Eight of these per conveyor, 480 a year, join the legs to the side rails. The same piece has to serve where the rail is level and where it climbs at 41°, leaning either way, and the angle is set on site and then locked.

Datum is the rail's outer bottom edge. The rail's underside has two M8 nuts, 20 in from that edge and 80 apart. Trays leave 140 free along the rail and 35 inward. The leg is a folded channel, 63 wide, whose outer face lies 3 in from the edge. It has two 9 mm holes for M8 bolts, one 30 above the other, and ends 15 above the upper one. On the shortest stands an outer leg begins 120 below the rail. Allow 1,500 N down on one bracket, below the overhung end of the loaded conveyor. Dry, indoors.

One pattern for all angles needs a pivot and a lock. The leg's upper hole becomes the pivot, and its lower one runs in a curved slot of 30 radius, 45° each way, which leaves 4° beyond the 41° slope.

I cut it by laser from 3 mm S235 and fold it once. The upright fills the 3 mm between the rail's face and the leg. The top flange is 32 wide and 130 long, within the trays' 35 and 140, with its holes 80 apart.

The pivot sits 65 below the rail. At 41° the leg's top corner rises 15 cos 41° + 31.5 sin 41° = 32 above the pivot, so 30 remain under the flange. At the pivot, 1,500 N on 8 × 3 mm is 63 N/mm².

Below the slot 13.5 of metal remain. The piece ends 113 down and leaves 7 to the shortest stand's outer leg, which limits how far that stand can be lowered.

CAD program (CadQuery, mm):

```python
"""Bracket. The origin is on the rail's outer bottom edge."""

import math

import cadquery as cq

HALF_W = 300  # to the outside of the webs
RAIL_T = 3
FLANGE_BOLT_X = 280
BRACKET_TOP, BRACKET_BOTTOM, BRACKET_H, BRACKET_FLANGE, BRACKET_BOLTS = 130, 70, 113, 32, 80
PIVOT = 65
LOCK_R = 30
LOCK_ARC = 45
CLEAR = {4: 4.5, 5: 5.5, 6: 6.6, 8: 9, 10: 11, 12: 13.5}


def lock_point(r, angle):
    """Point at radius r from the pivot, at an angle from straight down."""
    a = math.radians(angle)
    return r * math.sin(a), -PIVOT - r * math.cos(a)


flank = [(BRACKET_BOTTOM / 2, -BRACKET_H), (BRACKET_TOP / 2, -6 * RAIL_T), (BRACKET_TOP / 2, 0)]
outline = (
    cq.Workplane("YZ")
    .polyline(flank + [(-y, z) for y, z in flank[::-1]])
    .close()
    .extrude(BRACKET_FLANGE)
    .edges("|X and <Z")
    .fillet(6)
)

r_in, r_out = LOCK_R - CLEAR[8] / 2, LOCK_R + CLEAR[8] / 2
slot = (
    cq.Workplane("YZ")
    .moveTo(*lock_point(r_out, -LOCK_ARC))
    .threePointArc(lock_point(r_out, 0), lock_point(r_out, LOCK_ARC))
    .tangentArcPoint(lock_point(r_in, LOCK_ARC), relative=False)
    .threePointArc(lock_point(r_in, 0), lock_point(r_in, -LOCK_ARC))
    .tangentArcPoint(lock_point(r_out, -LOCK_ARC), relative=False)
    .close()
    .extrude(BRACKET_FLANGE)
)
pivot = cq.Workplane("YZ").center(0, -PIVOT).circle(CLEAR[8] / 2).extrude(BRACKET_FLANGE)

bracket = (
    cq.Workplane("XZ")
    .polyline([
        (BRACKET_FLANGE, 0),
        (0, 0),
        (0, -BRACKET_H),
        (RAIL_T, -BRACKET_H),
        (RAIL_T, -RAIL_T),
        (BRACKET_FLANGE, -RAIL_T),
    ])
    .close()
    .extrude(BRACKET_TOP / 2, both=True)
    .edges(cq.selectors.NearestToPointSelector((RAIL_T, 0, -RAIL_T)))
    .fillet(RAIL_T)
    .edges("<X and >Z")
    .fillet(2 * RAIL_T)
    .intersect(outline)
    .cut(pivot)
    .cut(slot)
    .copyWorkplane(cq.Workplane("XY"))
    .pushPoints([(HALF_W - FLANGE_BOLT_X, k * BRACKET_BOLTS / 2) for k in (-1, 1)])
    .hole(CLEAR[8])
)

result = bracket
```
